A probe head slides up and down on two rods, each inside a tube that hangs under a plate. This part sits at the top of the tube. It guides the rod there, ends its upward travel and holds the tube's end face firmly against the plate.

Measured from the plate's underside: the tube reaches down from 0, 8 mm outside and 6.5 mm inside. The rod's tail is 3.46 mm and slides 16 mm. Its 6 mm collar must be stopped 5 mm below the plate. The plate is 5 mm thick and may be threaded to suit; a steel block lies on top of it, with a 4.3 mm hole through which the tail rises up to 16 mm, so nothing else may stand out there.

The tail can press sideways with 57 N, and the tube can be bent at the plate by 1,920 N mm. Grease is allowed. Four a year.

One turned piece does all three jobs: a bearing whose upper end is also the tube's fixing stud. Phosphor bronze suits a greased steel rod.

The lower part is 6.47 mm wide and is bonded in the tube. Its end face is the stop, 5 mm below the plate. Its shoulder sits 0.2 mm below the tube's end, so tightening pulls the tube itself against the plate.

The stud is M6 x 0.5. A coarse M6 would leave only about 0.6 mm of wall round the bore; here the thinnest place, the 5.2 mm relief, keeps 0.85 mm. At 500 N of pull, 1,920 N mm would already tip the tube onto its edge, at 3.85 mm radius. Keeping its whole end face, 7.7 mm outside and 6.5 mm inside, on the plate needs 1,170 N, or 100 MPa in that neck; hard-drawn phosphor bronze bears three times that.

The 3.5 mm bore runs the full 9.8 mm, so 57 N makes 1.7 MPa.

The part in FreeCAD (millimetres):

```python
"""Upper bush. Zero on its lower end face, 5 mm below the plate's underside; the stud points up, to +Z."""

import FreeCAD as App
import Part
from FreeCAD import Vector

FINE = {6: 0.5}
PITCH = {2: 0.4, 3: 0.5, 4: 0.7, 5: 0.8, 8: 1.25, 10: 1.5, **FINE}
LEAD_IN = 0.3
BOND = 0.03
LEG_L = 102
LEG_SEAT = 1
ARC_T = 5
END_Z = LEG_L - LEG_SEAT + ARC_T
RAIL_H = 14
GUIDE_H = 24
BLOCK_Z = END_Z + RAIL_H - GUIDE_H
PLATE_T = 5
PLATE_Z = BLOCK_Z - PLATE_T
RELIEF = {4: (3, 1.5), 5: (3.8, 1.5), 6: (5.2, 1.5), 8: (6.3, 2)}  # thread relief: diameter, length
TUBE_L = 27
TUBE_BORE = 6.5
ROD_SEAT = 4
TAIL_D = 3.5
COLLAR_L = 2
BUSH_L, UPPER_STUD, UPPER_SUNK = 4, 6, 0.2  # the upper bush screws the tube to the carriage plate, M6 x 0.5
LIFT_DOWN, LIFT_UP = 9, 7  # the rod's travel down and up from the height given by ROD_Z
HEAD_Z = 49
TUBE_Z = PLATE_Z - TUBE_L
ROD_Z = HEAD_Z - ROD_SEAT
ROD_L = TUBE_Z + BUSH_L + LIFT_DOWN - ROD_Z
UPPER_Z = ROD_Z + ROD_L + COLLAR_L + LIFT_UP
UPPER_L = PLATE_Z - UPPER_SUNK - UPPER_Z


def half_section(*points):
    """Radius and height of a round piece, for revolve about Z."""
    corners = [Vector(x, 0, z) for x, z in points]
    return Part.Face(Part.makePolygon(corners + corners[:1]))


def stud(size, z, length):
    """Outline of a threaded end from its shoulder at z: relief, thread, chamfer."""
    neck, gap = RELIEF[size]
    r, cut = size / 2, 0.7 * PITCH[size]
    return [(neck / 2, z), (neck / 2, z + gap), (r, z + gap), (r, z + length - cut), (r - cut, z + length), (0, z + length)]


r = (TUBE_BORE - BOND) / 2
profile = half_section((0, 0), (r - LEAD_IN, 0), (r, LEAD_IN), (r, UPPER_L), *stud(UPPER_STUD, UPPER_L, PLATE_T))
part = profile.revolve(Vector(0, 0, 0), Vector(0, 0, 1), 360)
part = part.cut(Part.makeCylinder(TAIL_D / 2, UPPER_L + PLATE_T + 2, Vector(0, 0, -1)))

result = part
Part.show(result)
```
